This retainer keeps a pivot pin from dropping out of a motorcycle's side stand.

- Pin: 9.5 mm diameter, head at the bottom, about 40 g. Its upper end has a 1 mm chamfer and a 2.6 mm cross hole, 4 mm from the tip.
- The retainer rests on a bushing flange 17.5 mm across, whose face lies 0.3 mm below the hole's middle.
- It carries the pin's weight and road shocks, say 50 N at most. The stand's own load doesn't reach it.
- It must not shake out, and must go on and come off with pliers, again and again.
- Rain and road salt.
- 30,000 needed each year.

A split pin would hold, but is spent after one use. I bend a clip from 1.6 mm spring wire on a wire former, then phosphate and oil it.

A straight leg, 20.5 mm long, passes through the 2.6 mm hole and carries the load: 50 N over two shear faces of 2 mm² each is only about 12 MPa. The wire's size is therefore a matter of handling and spring, not of strength.

Past the pin the wire turns back through 173° at a 2.7 mm radius and runs into a ring of two 130° arcs. The ring is 9.6 mm inside, so it closes round the 9.5 mm pin. It rides up the chamfer and snaps over the end; to slide the leg out, the ring must first be lifted off. The leg's tail stands almost 9 mm out of the pin, for the pliers.

The model, in CadQuery:

```python
"""Pretzel clip.

The origin is the end of the leg's tail. The pin's axis crosses the leg at y = 13.5, and the pin's tip is towards +z.
"""

import cadquery as cq

CLIP_WIRE, CLIP_TAIL, CLIP_NOSE, CLIP_LEAN, CLIP_RING_R = 1.6, 13.5, 7, 27, 5.6
CLIP_BENDS = [  # feed, twist, angle, radius
    (CLIP_TAIL + CLIP_NOSE, CLIP_LEAN, 173, 2.7),
    (6.8, CLIP_LEAN, 130, CLIP_RING_R),
    (0, 0, 130, CLIP_RING_R),
]


def turned(angle, radius):
    """The step along a left-hand bend, for a path that heads along +y."""
    return cq.Location((-radius, 0, 0), (0, 0, 1), angle) * cq.Location((radius, 0, 0))


def wire_path(bends):
    """Centre line of a bent wire that starts along +y."""
    place, edges = cq.Location(), []
    for feed, twist, angle, radius in bends:
        if feed:
            edges.append(cq.Edge.makeLine(cq.Vector(0, 0, 0), cq.Vector(0, feed, 0)).moved(place))
        place = place * cq.Location((0, feed, 0), (0, 1, 0), twist)
        if angle:
            points = [cq.Vector(*turned(a, radius).toTuple()[0]) for a in (0, angle / 2, angle)]
            edges.append(cq.Edge.makeThreePointArc(*points).moved(place))
        place = place * turned(angle, radius)
    return cq.Wire.assembleEdges(edges)


result = (
    cq.Workplane("XZ")
    .circle(CLIP_WIRE / 2)
    .sweep(wire_path(CLIP_BENDS), transition="transformed")
)
```
